This is the turning body between the base and the upper arm of a table robot with a 7 kg payload; 300 are built a year. Heights count from the table, other positions from the vertical base axis.

A bought reducer hangs below, seated at 136.5 high, with a 115 mm centring body and twelve M5 screws on a 132 circle. The shoulder axis lies 57 ahead and 288 high. Its gear cartridge enters from the right, seats 52 from the centre plane with a 113 mm body and fourteen M4 screws on a 121 circle, and its motor reaches 117 to the left. A second motor, 80 mm square, stands upright 65 behind the axis on a plate at 198 high, and drives the reducer by belt. A conduit fitting, M32 × 1.5, enters the right side 108 behind and 197 high. An air fitting, M10 × 1, enters the rear 24 to the right and 186 high. The base's rim ends 166 high, 1 mm under this body. A 10 mm stop pin, pressed in 85 ahead, hangs 14 below the body and meets a lug in the base. A moulded hood on three M4 screws covers the upright motor, and a cap on four M4 screws on a 122 circle covers the shoulder's. The shoulder brings 333 N m of peak torque and 174 N m of tilt.

Two gear seats at right angles, two motors and a belt have to share one stiff body. I cast it in A356 in a sand mould with cores, because a hollow shape like this would cost far too much to mill from solid, and 300 a year don't pay for a die.

The walls are about 6 mm, and 7 round the drum. At the rear, the pocket for the motor's pulley needs more metal under it: without a pad, it leaves only 1.5 mm at the corner between the drum and the tail's floor, which is too thin to cast in sand. The pad under the tail there is 6 mm thick, 50 wide and reaches from the drum to 106 behind the axis, which leaves at least 6 mm at that corner. Its underside lies 1 mm above the drum's, out of the way when that is machined. The shoulder's bore is carried for 42 mm by a boss with at least 10.5 mm of metal round it, since torque and tilt both enter there. The barrel is open on the left, where the motor sticks out. The back slopes from the barrel down to the tail, and two ribs, 10 mm wide, support the barrel in front.

The top behind the barrel is open, so that the upright motor drops in on its plate, onto four posts. The long outer faces have 1.2 degrees of draft. Only seats, bores, threads and the drum's underside are machined; the underside runs 1 mm above the base, too close for a cast face.

CAD program (CadQuery, mm):

```python
"""Turret."""

import math
import cadquery as cq

J2_AHEAD, J2_HEIGHT = 57, 288  # J2 from the J1 axis and from the table
X, Y, Z = cq.Vector(1, 0, 0), cq.Vector(0, 1, 0), cq.Vector(0, 0, 1)
DRAFT = 1.2
SEAM = 1  # gap between two links
BASE_TOP = 166
MARK_WIDTH, MARK_HEIGHT, MARK_X = 18, 15, 107  # lug on the turret's drum, over its stop pin
DRUM_R, DRUM_TOP = 100.5, 207
DRUM_NOTCH, DRUM_NOTCH_R = (110, 255), 61.5  # x, z of a small relief in its edge, for the upper arm bowed right down
BARREL_R = 69
TURRET_NEAR, TURRET_FAR = -50, 68  # side faces
JOINT_FACE = -52  # machined face of the shoulder, J2, toward the upper arm
BARREL_END = 70
SLOPE = 54  # of the turret's back, which runs tangent into the barrel
TAIL_X, TAIL_BOTTOM, TAIL_TOP, TAIL_CORNER = -133, 174, 222, 18
TAIL_PAD_X, TAIL_PAD_WIDTH, TAIL_PAD_T = -106, 50, 6  # pad under the tail, where the pulley's pocket comes close to the drum's edge
PEDESTAL_X, RIB_X, RIB_WIDTH, RIB_BLEND = 68, 84, 10, 11
HOOD_TOP = 335
LOW_FITTING = (-108, 197)  # x, z of the conduit on the turret
FITTING_BOSS_R = 20
PITCH = {4: 0.7, 5: 0.8}
TIGHT = 0.02  # off the bore for a dowel or a large bearing; half that for a small one
ROOT = 3
ZERO_D, ZERO_DEPTH = 4, 3  # a reamed hole on each side of every seam: the pins of the setting gauge enter both only when the axis stands at zero
RING_SCREWS = 12
HOLLOW_CIRCLE, HOLLOW_BODY = 132, 115
BELT_SPAN, BELT_FLANGE = 65, 62
J2_BODY, J2_MOUNT_CIRCLE, J2_MOUNT_M, J2_STOP_ANGLE = 113, 121, 4, 250
STOP_PIN_ANGLES = (-7.5, 7.5)
MOUNT_ANGLES = [45 * k + angle for k in range(1, 8) for angle in STOP_PIN_ANGLES]
WALL = 7
J1_SEAT = 136.5  # the reducer hangs from the turret here, output down
J1_STOP_R = 85
J1_STOP_D = 10
J1_STOP_PIN = 30
J1_STOP_PROUD = 14
TAIL_PORT = (-24, 186)
TURRET_WALL = 6
SPIGOT_R = 74
DRUM_FLOOR, DRUM_CEILING = 174, 201
J2_BOSS_END, HATCH_FRONT = -10, -3
J1_PLATE_Z = 198
J1_PLATE_SPOTS = [(-50, 49), (-82, 49), (-111, 49), (-111, 25)]
HOOD_SPOTS, HOOD_POST, HOOD_POST_R = [(-126, -12), (-126, 30)], (-10, 54, 305), 6.3
CAP_CIRCLE = 122
BRACKET_HOLES = [(-35, 191), (12, 191)]  # x, z of two spare threads, which stand square to the drum
CONDUIT = 32


def polar(r, angle):
    return r * math.cos(math.radians(angle)), r * math.sin(math.radians(angle))


def side(y):
    """The workplane at y on which (x, z) is drawn; its normal is -y."""
    return cq.Workplane("XZ", origin=(0, y, 0))


def block(x0, x1, y0, y1, z0, z1):
    return cq.Solid.makeBox(x1 - x0, y1 - y0, z1 - z0, cq.Vector(x0, y0, z0))


def rod(r, start, way, length, taper=0):
    """A cylinder from start along way, which narrows by the angle taper."""
    start = cq.Vector(start)
    if taper:
        return cq.Solid.makeCone(r, r - length * math.tan(math.radians(taper)), length, start, way)
    return cq.Solid.makeCylinder(r, length, start, way)


def drafted(outline, y0, y1):
    """An outline on side(0), drawn out to y0 and y1 with draft from the parting."""
    face = cq.Face.makeFromWires(outline.val())
    near, far = [cq.Workplane(obj=cq.Solid.extrudeLinear(face, cq.Vector(0, y, 0), DRAFT)) for y in (y0, y1)]
    return near.union(far)


def slope_point(z=None, inset=0):
    """Where the turret's back touches the barrel, or where it passes the height z."""
    dx, dz = polar(BARREL_R - inset, 90 + SLOPE)
    x, top = J2_AHEAD + dx, J2_HEIGHT + dz
    return (x, top) if z is None else (x - (top - z) / math.tan(math.radians(SLOPE)), z)


def turret_profile(y, inset):
    r, front = BARREL_R - inset, PEDESTAL_X - inset
    under = (front, J2_HEIGHT - math.sqrt(r * r - (front - J2_AHEAD) ** 2))
    return (
        side(y)
        .moveTo(*under)
        .lineTo(front, TAIL_BOTTOM + inset)
        .lineTo(TAIL_X + inset, TAIL_BOTTOM + inset)
        .lineTo(TAIL_X + inset, TAIL_TOP - inset)
        .lineTo(*slope_point(TAIL_TOP - inset, inset))
        .lineTo(*slope_point(None, inset))
        .threePointArc((J2_AHEAD + r, J2_HEIGHT), under)
        .close()
    )


def barrel_rib(y):
    """Its hollow front blends into the drum and the barrel."""
    waist = DRUM_TOP + RIB_BLEND
    return (
        side(y)
        .moveTo(PEDESTAL_X - 4, DRUM_TOP - 4)
        .lineTo(RIB_X + 3, DRUM_TOP - 4)
        .lineTo(RIB_X + 3, waist - math.sqrt(RIB_BLEND ** 2 - (RIB_BLEND - 3) ** 2))
        .threePointArc((RIB_X, waist), (RIB_X + RIB_BLEND, waist + RIB_BLEND))
        .lineTo(RIB_X + RIB_BLEND, waist + 2 * RIB_BLEND)
        .lineTo(PEDESTAL_X - 4, waist + 2 * RIB_BLEND)
        .close()
        .extrude(-RIB_WIDTH)
    )


def turret_outside():
    # barrel with the sloping back, tail, and pedestal under the barrel
    barrel = drafted(
        side(0)
        .moveTo(*slope_point(J2_HEIGHT - BARREL_R))
        .lineTo(*slope_point())
        .threePointArc((J2_AHEAD + BARREL_R, J2_HEIGHT), (J2_AHEAD, J2_HEIGHT - BARREL_R))
        .close(),
        TURRET_NEAR, TURRET_FAR,
    )
    tail = drafted(
        side(0).moveTo(TAIL_X, TAIL_BOTTOM).rect(J2_AHEAD - TAIL_X, TAIL_TOP - TAIL_BOTTOM, centered=False),
        TURRET_NEAR, TURRET_FAR,
    )
    tail = tail.edges("|Z").filter(lambda e: e.Center().x < TAIL_X + 3 and abs(e.Center().y) > 40).fillet(TAIL_CORNER)
    pedestal = drafted(
        side(0).moveTo(0, TAIL_BOTTOM).rect(PEDESTAL_X, J2_HEIGHT - TAIL_BOTTOM, centered=False),
        TURRET_NEAR, TURRET_FAR,
    )
    drum = (
        side(0)
        .polyline([(0, BASE_TOP + SEAM), (DRUM_R, BASE_TOP + SEAM), (DRUM_R, DRUM_TOP), (0, DRUM_TOP + 5)])
        .close()
        .revolve(360, (0, 0, 0), (0, 1, 0))
    )
    turret = (
        tail.union(pedestal)
        .union(barrel)
        .union(drum)
        .cut(rod(DRUM_NOTCH_R, (DRUM_NOTCH[0], TURRET_NEAR - 1, DRUM_NOTCH[1]), -Y, 25, -DRAFT))
        .union(rod(BARREL_R - 1.5, (J2_AHEAD, TURRET_NEAR + 1, J2_HEIGHT), -Y, TURRET_NEAR + 1 - JOINT_FACE, DRAFT))
        .union(rod(BARREL_R - 2, (J2_AHEAD, TURRET_FAR - 1, J2_HEIGHT), Y, BARREL_END - TURRET_FAR + 1, DRAFT))
        .union(rod(FITTING_BOSS_R + 0.5, (LOW_FITTING[0], JOINT_FACE + 20, LOW_FITTING[1]), -Y, 20, DRAFT))
    )
    for y in (TURRET_NEAR + 1, -TURRET_NEAR - RIB_WIDTH - 1):  # ribs under the barrel
        turret = turret.union(barrel_rib(y))
    lug = (
        side(0)
        .polyline([(DRUM_R - 5, BASE_TOP + SEAM), (MARK_X, BASE_TOP + SEAM), (MARK_X, BASE_TOP + MARK_HEIGHT), (DRUM_R - 5, BASE_TOP + MARK_HEIGHT + 8)])
        .close()
        .extrude(MARK_WIDTH / 2, both=True)
    )
    pad = drafted(  # it runs into the drum and the tail's floor
        side(0).moveTo(TAIL_PAD_X, TAIL_BOTTOM - TAIL_PAD_T).rect(5 - DRUM_R - TAIL_PAD_X, TAIL_PAD_T + 2, centered=False),
        -TAIL_PAD_WIDTH / 2, TAIL_PAD_WIDTH / 2,
    )
    return turret.union(lug).union(pad)


def drilled(d, core, spots, way, depth, extra):
    """A blind thread or reamed hole is drilled deeper than it is cut."""
    r, core, deep = d / 2, core / 2, depth + extra
    hole = (
        cq.Workplane("XZ")
        .polyline([(0, 0), (r, 0), (r, -depth), (core, -depth), (core, -deep), (0, -deep - core * math.tan(math.radians(20)))])
        .close()
        .revolve(360, (0, 0, 0), (0, 1, 0))
        .solids()
        .val()
    )
    return cq.Compound.makeCompound([hole.moved(cq.Location(cq.Plane(cq.Vector(spot), normal=way))) for spot in spots])


def tapped(m, spots, way, depth):
    return drilled(m, m - PITCH[m], spots, way, depth, 2 * PITCH[m])


def reamed(d, spots, way, depth, extra=1):
    return drilled(d, round(d - 0.2, 1), spots, way, depth, extra)


def zero_hole(spot, way):
    return reamed(ZERO_D, [spot], way, ZERO_DEPTH, 0.5)


J2_CENTRE = cq.Vector(J2_AHEAD, 0, J2_HEIGHT)
J1_MOTOR_X = -BELT_SPAN
J1_SPOTS = [(*polar(HOLLOW_CIRCLE / 2, 360 * k / RING_SCREWS), J1_SEAT) for k in range(RING_SCREWS)]
STOP_SPOT = (J1_STOP_R, 0, BASE_TOP + SEAM)
MOUNT_SPOTS = [(J2_AHEAD + x, JOINT_FACE, J2_HEIGHT - y) for x, y in [polar(J2_MOUNT_CIRCLE / 2, angle - J2_STOP_ANGLE) for angle in MOUNT_ANGLES]]
CAP_SPOTS = [(J2_AHEAD + x, BARREL_END, J2_HEIGHT + z) for x, z in [polar(CAP_CIRCLE / 2, 45 + 90 * k) for k in range(4)]]
PLATE_SPOTS = [(x, y, J1_PLATE_Z) for x, y in J1_PLATE_SPOTS]
HOOD_SEATS = [(x, y, round(TAIL_TOP - (abs(y) - HOOD_POST_R) * math.tan(math.radians(DRAFT)), 2)) for x, y in HOOD_SPOTS]  # the tail falls away from its parting
CONDUIT_SPOT, CONDUIT_DEPTH = (LOW_FITTING[0], JOINT_FACE, LOW_FITTING[1]), 10
TURRET_INSIDE = (TURRET_NEAR + TURRET_WALL, TURRET_FAR - TURRET_WALL)


def turret_room():
    """Drum, motor bay and barrel as one room, open at the hatch and at the barrel's far end."""
    near, far = TURRET_INSIDE
    back = TAIL_X + TURRET_WALL + 0.5
    hatch = (
        side(near)
        .polyline([(back, TAIL_TOP - 12), (HATCH_FRONT, TAIL_TOP - 12), (HATCH_FRONT, HOOD_TOP), (back, TAIL_TOP + 10)])
        .close()
        .extrude(near - far)
    )
    rounded = (  # rounds the tail's corners
        cq.Workplane("XY", origin=(TAIL_X + TURRET_WALL + 1 + 150, (near + far) / 2, DRUM_FLOOR))
        .rect(300, far - near + 0.2)
        .extrude(HOOD_TOP)
        .edges("|Z")
        .fillet(TAIL_CORNER - TURRET_WALL)
    )
    drum = (
        cq.Workplane("XY", origin=(0, 0, DRUM_FLOOR))
        .circle(DRUM_R - WALL)
        .extrude(DRUM_CEILING - DRUM_FLOOR)
        .faces(">Z")
        .edges()
        .fillet(ROOT + 1)
    )
    room = (
        turret_profile(near, TURRET_WALL + 0.5)
        .extrude(near - far)
        .union(hatch)
        .intersect(rounded)
        .union(drum)
        .union(rod(BELT_FLANGE / 2 + 3, (J1_MOTOR_X, 0, DRUM_FLOOR), Z, 20))
        .union(rod(BARREL_R - TURRET_WALL - 1.5, J2_CENTRE, Y, BARREL_END))
        .cut(rod(BARREL_R - 2, J2_CENTRE + Y * J2_BOSS_END, -Y, 50))
    )
    for spot in CAP_SPOTS:
        room = room.cut(rod(6, spot, -Y, 16))
    for spot in PLATE_SPOTS:
        room = room.cut(rod(7.5, spot, -Z, J1_PLATE_Z - DRUM_FLOOR))
    return (
        room
        .cut(block(TAIL_X, HOOD_SPOTS[0][0] + 4.5, HOOD_SPOTS[0][1] - 6, far + 1, TAIL_TOP - 18, TAIL_TOP))  # a ledge for the hood's rear screws, fed from the far wall
        .cut(rod(7, HOOD_POST, -Z, 16))
        .cut(block(HOOD_POST[0] - 5, HOOD_POST[0] + 5, HOOD_POST[1], far + 1, HOOD_POST[2] - 16, HOOD_POST[2]))
        .cut(rod(11, STOP_SPOT, Z, 22))
        .cut(block(J1_STOP_R, DRUM_R, -9, 9, DRUM_FLOOR - 1, BASE_TOP + SEAM + 22))
        .cut(rod(FITTING_BOSS_R - 0.5, CONDUIT_SPOT, Y, CONDUIT_DEPTH))
        .cut(rod(DRUM_NOTCH_R + TURRET_WALL, (DRUM_NOTCH[0], near, DRUM_NOTCH[1]), -Y, 30))
    )


turret = (
    turret_outside()
    .union(rod(SPIGOT_R, (0, 0, J1_SEAT), Z, BASE_TOP + SEAM - J1_SEAT))
    .cut(turret_room())
    .cut(rod(HOLLOW_BODY / 2, (0, 0, J1_SEAT), Z, DRUM_FLOOR - J1_SEAT))
    .cut(rod(J2_BODY / 2, J2_CENTRE + Y * JOINT_FACE, Y, J2_BOSS_END - JOINT_FACE))
    .cut(tapped(5, J1_SPOTS, -Z, 11))
    .cut(reamed(J1_STOP_D - TIGHT, [STOP_SPOT], -Z, J1_STOP_PIN - J1_STOP_PROUD))
    .cut(tapped(J2_MOUNT_M, MOUNT_SPOTS, -Y, 13.5))
    .cut(tapped(4, CAP_SPOTS, Y, 8.5))
    .cut(tapped(5, PLATE_SPOTS, Z, 11.5))
    .cut(tapped(4, [*HOOD_SEATS, HOOD_POST], Z, 9.5))
    .cut(rod(CONDUIT / 2, CONDUIT_SPOT, Y, CONDUIT_DEPTH))
    .cut(rod(5, (TAIL_X, *TAIL_PORT), X, TURRET_WALL + 1))
    .cut(zero_hole((0, -DRUM_R, BASE_TOP + SEAM + 4), -Y))
    .cut(zero_hole((J2_AHEAD + BARREL_R - 0.5, JOINT_FACE + 10, J2_HEIGHT), X))
)
for x, z in BRACKET_HOLES:
    y = -math.sqrt(DRUM_R ** 2 - x * x)
    turret = turret.cut(rod(2, (x, y, z), cq.Vector(-x, -y, 0), TURRET_WALL + 1))

result = turret
```
